- Purpose: a partition in a drain box that makes a well, so that nearly all rinse water passes a resistivity probe before it leaves.
- Datum: x across the box, z up from the underside of its floor.
- The box is 6.35 mm polypropylene. Inner faces of the end walls: x = -106.65 and 71.65. Floor's top: z = 6.35. Grooves 6.55 wide and 1.5 deep in ends and floor take the partition.
- Water, about 7 l/min, falls in near x = -75.
- Probe: enters from the right-hand end at z = 26, 12.7 mm thick, with its tip at x = 8. It must stay covered during a rinse.
- A loose screen lies over the well, z = 60 to 63, on ledges that reach in to x = 63.65 on the right. Water on it must not spill across unscreened.
- Between rinses the well should empty by itself.
- 300 a year.

The water lands on the left, so the way out belongs on the right, beside the probe. I cut a window from x = 10 to 62, just short of the ledge. Its crest is at z = 40, nearly 8 mm above the probe's top at 32.4. Over a 52 mm crest 7 l/min stands about 12 mm deep. The window is 18 mm high, and its top at 58 stays under the screen.

The sheet itself goes up to z = 75, 12 mm above the screen, so water that lands there must go down through it.

A half-round notch of 4 mm radius in the lower edge leaves a gap 2.5 mm high over the floor. It empties the well in a couple of minutes, and during a rinse passes less than a tenth of the flow.

Polypropylene, 6.35 mm, is routed to 181.3 × 70.15 mm, which fills the grooves, and is welded to the box.

The model, in CadQuery:

```python
"""Weir, drawn flat: y here is the brief's z, and z is the sheet's thickness. It stands above the screen: all the water falls into the well, and nearly all passes the probe and leaves by the overflow. The weep notch empties the well after a rinse."""

import cadquery as cq

REBATE = 1.5
ROUTED_R = 2.5
BOX_X = (-113, 78)
BOX_T = 6.35
WEIR_H = 75
WEEP_NOTCH = 8
OVERFLOW_X, OVERFLOW_Z = (10, 62), (40, 58)  # beside the probe; 7 l/min stand 12 over its crest


def block(xs, ys, zs):
    return cq.Workplane("XY", origin=(xs[0], ys[0], zs[0])).box(
        xs[1] - xs[0], ys[1] - ys[0], zs[1] - zs[0], centered=False
    )


def grown(span, by=REBATE):
    return span[0] - by, span[1] + by


BOX_IN_X = grown(BOX_X, -BOX_T)
WALL_FOOT = BOX_T - REBATE

weep_notch = cq.Workplane("XY", origin=(0, WALL_FOOT, 0)).circle(WEEP_NOTCH / 2).extrude(BOX_T)
overflow = block(OVERFLOW_X, OVERFLOW_Z, (0, BOX_T)).edges("|Z").fillet(ROUTED_R)

result = (
    block(grown(BOX_IN_X), (WALL_FOOT, WEIR_H), (0, BOX_T))
    .cut(weep_notch)
    .cut(overflow)
)
```
